Each of two belt drives in a laboratory machine hangs its stepper motor, shaft down, from a thick base plate. This part joins the two. Datum: motor shaft, x along the belt's pull.
- Motor: 56.4 mm square, pilot 38.1 mm, four M4 screws on a 47.14 mm square, put in from the motor's side.
- Base plate: a window 66 mm along x and 60 mm wide, through which the motor stands up; four M4 screws from below at (±22, ±38) mm. One drive sits 30 mm lower, on hexagon spacers at these four points.
- Motor and part come out downward together.
- Belt pull: up to 130 N along x, about 15 mm below this part.
- The belt is tensioned here, over at least ±2.5 mm.
- 2,000 a year, for a dry, closed space.

The part has to bridge the window and let the motor slide along the belt. A flat plate of 68 × 90 mm does both: its long ends reach 15 mm past the window on each side and bear on the base plate, or on the spacers of the lower drive.

It is laser-cut from 3.04 mm aluminium 5052, with no bends. The centre hole is 38.4 mm, so the motor's pilot locates in it with 0.3 mm of play.

Four slots, 10.5 × 4.5 mm, run along x and give 3 mm of travel either way. The belt is pulled tight by moving the plate, then locked from below.

The motor's screws come from above, and are tightened on the bench before the pulley goes on. Loose nuts would need a spanner underneath, and a thread cut in 3.04 mm of aluminium, though as long as a clinch nut's, would strip sooner than one in steel. The four holes on the motor's square are therefore 5.4 mm, drilled for clinch nuts that stay in the plate.

CAD program (CadQuery, mm):

```python
"""Motor plate."""

import cadquery as cq


def rectangle_of(half_x, half_y):
    return [(-half_x, -half_y), (half_x, -half_y), (half_x, half_y), (-half_x, half_y)]


MOTOR_PILOT = 38.1
MOTOR_SCREWS = rectangle_of(47.14 / 2, 47.14 / 2)
MOTOR_PLATE, MOTOR_PLATE_T, MOTOR_PLATE_SCREWS = (68, 90), 3.04, rectangle_of(22, 38)

result = (
    cq.Workplane("XY")
    .box(*MOTOR_PLATE, MOTOR_PLATE_T, centered=(True, True, False))
    .edges("|Z")
    .fillet(5)
    .faces(">Z")
    .workplane()
    .hole(MOTOR_PILOT + 2 * 0.15)
    .pushPoints(MOTOR_PLATE_SCREWS)
    .slot2D(10.5, 4.5)     # the slots tension the belt
    .cutThruAll()
    .pushPoints(MOTOR_SCREWS)
    .hole(5.4)
)
```
